480 of these are needed a year, four for each small camera drone, to hold its belly off the ground. All heights are from the axis of the arm's 14 mm tube. The leg enters the motor's mount from below, at a mouth 11 mm under the axis, passes both walls of the tube and ends in a blind hole whose floor is 9.5 mm above the axis. These holes are drilled to suit the leg, 5 mm at most. Epoxy holds the leg in the mount's lower half, under the tube. The ground is 74.4 mm under the axis, and a rubber end cap, bought to fit, puts 1.5 mm under the leg's end. In a drifting landing one foot takes 50 N sideways and must not stay bent. Low mass matters, and the ground may be wet.

The side load decides the leg: 50 N at 63.4 mm below the mouth is 3.2 N m.

| Solid rod | Stress | Yield, about |
|---|---|---|
| 4 mm 7075-T6 | 505 MPa | 500 MPa |
| 4.5 mm 7075-T6 | 354 MPa | 500 MPa |
| 5 mm 6061-T6 | 258 MPa | 275 MPa |

The 4.5 mm 7075 rod keeps a real margin and weighs 3.7 g; steel of that size would weigh about 10 g.

The leg is drawn rod, sawn to 82.1 mm, so nothing needs turning but the ends. That length stops 0.3 mm short of the blind hole's floor, so the floor doesn't set the leg's height. A 0.5 mm chamfer at each end guides it through the tube's two walls and into the rubber cap. Anodising protects it on wet ground.

The part in build123d (millimetres):

```python
"""Leg, hanging down from its top end at z = 0, which lies 9.2 mm above the tube's axis."""

from math import cos, radians, sin
from build123d import *

MOTOR_DIAGONAL = 450
DIHEDRAL = 3
AXIS_Z = 66  # the tube's axis in the middle of its root clamp
CLAMP_R = 64  # from the centre to that point
MOTOR_X = (MOTOR_DIAGONAL / 2 - CLAMP_R) / cos(radians(DIHEDRAL))  # along the tube
LEG_D = 4.5
LEG_CHAMFER = 0.5
LEG_TOP = 9.2
TIP_FLOOR = 1.5
LEG_REACH = (AXIS_Z + MOTOR_X * sin(radians(DIHEDRAL))) / cos(radians(DIHEDRAL)) - 0.1
LEG_L = LEG_TOP + LEG_REACH - TIP_FLOOR
HANG = (Align.CENTER, Align.CENTER, Align.MAX)

with BuildPart() as leg:
    Cylinder(LEG_D / 2, LEG_L, align=HANG)
    chamfer(leg.edges().filter_by(GeomType.CIRCLE), LEG_CHAMFER)

result = leg.part
```
